This plate hangs under the hub of a heavy-lift camera drone and carries the camera mount or 30 kg of freight. Datum: hub axis, x right as seen from the front, y rearward, z up, in mm.

- Above: sixteen 11 mm posts with M4 threads at (±139, ±24), (±104, ±24), (±90.3, ±108.4), (±48.7, ±132.4).
- Below: two leg bridges, 64 × 59, centred on (±121.5, 0), under the first eight posts.
- Below, needing M4 threads in the plate: eight 18 mm rubber mounts at (±80, ±56) and (±80, ±80); two safety screws at (±53, 0).
- On top: a lamp, 34 × 32, at (0, 175); a plug, 22 × 11, at (0, −103.5).
- Hanging: a transmitter, 28 × 46, at (−111, 57).
- Leads pass at (0, −31), (±55, −26) and (−44, 36).

Worst load: 880 N in a hard landing, from freight screwed straight to the eight mounts' threads in place of the rubber. On the rubber it would sink 5 mm and hang on the safety screws, which are there for the camera only. Dry outdoor use; 60 a year.

Everything here sits against one flat level, so a laser-cut sheet does the job: 6061-T6, 2.5 mm, anodised. The ten M4 threads are pressed-in nuts, because 2.5 mm holds only three and a half turns of a tapped thread. Their 5.4 mm holes are drilled.

Two windows of 128 × 83 mm let the leads through and take out weight. They leave a 30 mm bar across the middle for the safety screws, and a strip at least 33 mm wide down each side for the rubber mounts.

Each strip spans about 84 mm between posts and carries two of the eight threads, with 110 N each. Taken as one load at mid-span, that is 4.6 N m. Across a nut hole the section modulus is 29 mm³, so the stress is 160 MPa, under the yield of about 275 MPa.

A 34 mm tongue at the rear carries the lamp, and an 11 mm bar in front the plug. The left rear has no side window, since the transmitter hangs there.

The model, in FreeCAD:

```python
"""Payload plate."""

import math
import FreeCAD as App
import Part
from FreeCAD import Vector

ARMS = 6
PIVOT_R = 163
THICK_PLATE_T = 2.5
CLEAR = {2: 2.4, 2.5: 2.9, 3: 3.4, 4: 4.5, 6: 6.6}
CLINCH_HOLE = {3: 4.2, 4: 5.4}
CHEEK_IN = 20
CHEEK_T = 8
CHEEK_OUT, CHEEK_MID = CHEEK_IN + CHEEK_T, CHEEK_IN + CHEEK_T / 2
INNER_SCREW_X = -59
POST_X = -24
LAMP_Y, LAMP_SIZE = 175, (34, 32, 10)
BRIDGE_X, BRIDGE_SCREW = PIVOT_R + (POST_X + INNER_SCREW_X) / 2, ((POST_X - INNER_SCREW_X) / 2, CHEEK_MID)
DAMPER_X = 80
DAMPER_YS = (-80, -56, 56, 80)
DROP_PIN_X = 53
Z = Vector(0, 0, 1)


def polar(r, angle):
    return r * math.cos(math.radians(angle)), r * math.sin(math.radians(angle))


def corners(x, y, z=0):
    return [(sx * x, sy * y, z) for sx in (1, -1) for sy in (1, -1)]


def turn(points, angle):
    """Outline points turned about the origin."""
    c, s = polar(1, angle)
    return [(x * c - y * s, x * s + y * c, *rest) for x, y, *rest in points]


def both_sides(points):
    """A whole outline from its half on +x."""
    return points + [(-x, *rest) for x, *rest in reversed(points) if x]


def outline(points):
    """A face through corners (u, v, radius)."""
    spots, arcs = [Vector(u, v, 0) for u, v, _ in points], []
    for k, (_, _, radius) in enumerate(points):
        here = spots[k]
        back = (spots[k - 1] - here).normalize()
        on = (spots[(k + 1) % len(spots)] - here).normalize()
        half = back.getAngle(on) / 2
        run = radius / math.tan(half)
        middle = here + (back + on).normalize() * (radius / math.sin(half) - radius)
        arcs.append((here + back * run, middle, here + on * run))
    edges = []
    for (start, middle, end), following in zip(arcs, arcs[1:] + arcs[:1]):
        edges.append(Part.Arc(start, middle, end).toShape())
        edges.append(Part.LineSegment(end, following[0]).toShape())
    return Part.Face(Part.Wire(edges))


def window(u, v, width, height, radius):
    """A face of a rectangle with round corners about (u, v)."""
    return outline([(u + a * width / 2, v + b * height / 2, radius) for a, b in ((-1, -1), (1, -1), (1, 1), (-1, 1))])


def drills(d, depth, places):
    return [Part.makeCylinder(d / 2, depth, Vector(*p)) for p in places]


def round_hub(points):
    """The same points of one arm at all six."""
    return [p for k in range(ARMS) for p in turn(points, 360 / ARMS * k)]


def cheek_screws(x):
    return round_hub([(PIVOT_R + x, side * CHEEK_MID, 0) for side in (1, -1)])


LEG_POSTS = [(side * BRIDGE_X + x, y, 0) for side in (1, -1) for x, y, _ in corners(*BRIDGE_SCREW)]
PLAIN_POSTS = [p for p in cheek_screws(POST_X) if abs(p[1]) > CHEEK_OUT]     # of the four arms without a leg
DAMPERS = [(side * DAMPER_X, y, 0) for side in (1, -1) for y in DAMPER_YS]
DROP_PINS = [(side * DROP_PIN_X, 0, 0) for side in (1, -1)]

half = [(56, -140, 8), (100, -116, 10), (133, -113, 5), (133, -70, 8), (128, -46, 10), (146, -31, 6), (164, -20, 5), (164, 20, 5), (146, 31, 6),
        (127, 46, 10), (127, 84, 10), (98, 116, 10), (56, 140, 8)]
plate = outline(both_sides(half)).extrude(Z * THICK_PLATE_T)
lamp_tab = window(0, LAMP_Y - 15, LAMP_SIZE[0], LAMP_SIZE[1] + 30, 3).extrude(Z * THICK_PLATE_T)
plate = plate.fuse(lamp_tab).removeSplitter()

windows = [window(0, side * 56.5, 128, 83, 18) for side in (1, -1)] + [window(0, side * 119, 64, 20, 8) for side in (1, -1)]
windows += [window(side * 109, -72, 24, 50, 8) for side in (1, -1)] + [window(109, 62, 18, 36, 8)]
plate = plate.cut([face.extrude(Z * THICK_PLATE_T) for face in windows])
plate = plate.cut(drills(CLEAR[4], THICK_PLATE_T, PLAIN_POSTS + LEG_POSTS))
plate = plate.cut(drills(CLINCH_HOLE[4], THICK_PLATE_T, DAMPERS + DROP_PINS))

result = plate
Part.show(result)
```
